- Holds a forward-looking video camera in the nose of a small aircraft, ahead of an equipment shelf.
- Datum: the axis of the camera's two M2 side screws, which runs across the aircraft.
- Camera: 21 mm wide and 12 g. Its body reaches 8 mm behind the axis, 12 below and 13 above. A plug enters its back between 7.5 and 10.5 mm above the axis.
- Shelf: its front edge is 18 mm behind the axis, at least 44 mm wide, and its underside is 1 mm above the axis. The underside is free back to a frame 35 mm behind the axis.
- The camera's tilt must be adjustable at assembly, so that the lens lines up with its window.
- Worst load 5 g, about 0.6 N.
- Two brackets a year.

At 0.6 N strength hardly matters; access and alignment do. One printed nylon piece can be both yoke and tongue.

The yoke has two cheeks, 1.5 mm thick and 21 mm apart, so they lie against the camera's sides. Each has a 2.4 mm hole for the M2 screw, and the camera can be tilted about 4 degrees each way before the screws are tightened. The cheeks and the 2 mm bar behind the camera are 7 mm high. That leaves 4 mm below the plug.

The bar stands 0.3 mm behind the camera's back. From it a tongue 21 mm wide and 3 mm thick runs aft. Its top is level with the shelf's underside, and 14 mm of it lies under the shelf, which gives about 290 mm² for glue. It stops 3 mm short of the frame.

The part in build123d (millimetres):

```python
"""Camera bracket. x runs aft and z up; the datum, the axis of the camera's side screws, lies at x = 60, z = 2."""

from build123d import *

CLEAR = {2: 2.4, 3: 3.4, 4: 4.5, 5: 5.5}  # clearance holes, by thread
NOSE_SHELF_Z = 3
CAMERA, CAMERA_AT, CAMERA_SCREW = (26, 21, 25), (55, 0, -10), (60, 2)
Y = Vector(0, 1, 0)
CUT = Mode.SUBTRACT


def block(x, y, z, mode=Mode.ADD):
    """A box between three pairs of coordinates, in the part being built."""
    with Locations((min(x), min(y), min(z))):
        Box(abs(x[1] - x[0]), abs(y[1] - y[0]), abs(z[1] - z[0]), align=Align.MIN, mode=mode)


def boss(at, way, d, length, mode=Mode.ADD):
    """A cylinder from that point along that way, in the part being built."""
    with Locations(Plane(at, z_dir=way).location):
        Cylinder(d / 2, length, align=(Align.CENTER, Align.CENTER, Align.MIN), mode=mode)


def bore(at, way, d, depth):
    boss(at, way, d, depth, CUT)


half, back = CAMERA[1] / 2, CAMERA_AT[0] + CAMERA[0] / 2 + 0.3
with BuildPart() as bracket:
    block((CAMERA_SCREW[0] - 3.5, back + 2), (-half - 1.5, half + 1.5), (CAMERA_SCREW[1] - 3.5, CAMERA_SCREW[1] + 3.5))
    block((0, back), (-half, half), (-20, 20), CUT)
    block((back, 92), (-half, half), (NOSE_SHELF_Z - 3, NOSE_SHELF_Z))
    bore((CAMERA_SCREW[0], -20, CAMERA_SCREW[1]), Y, CLEAR[2], 40)

result = bracket.part
```
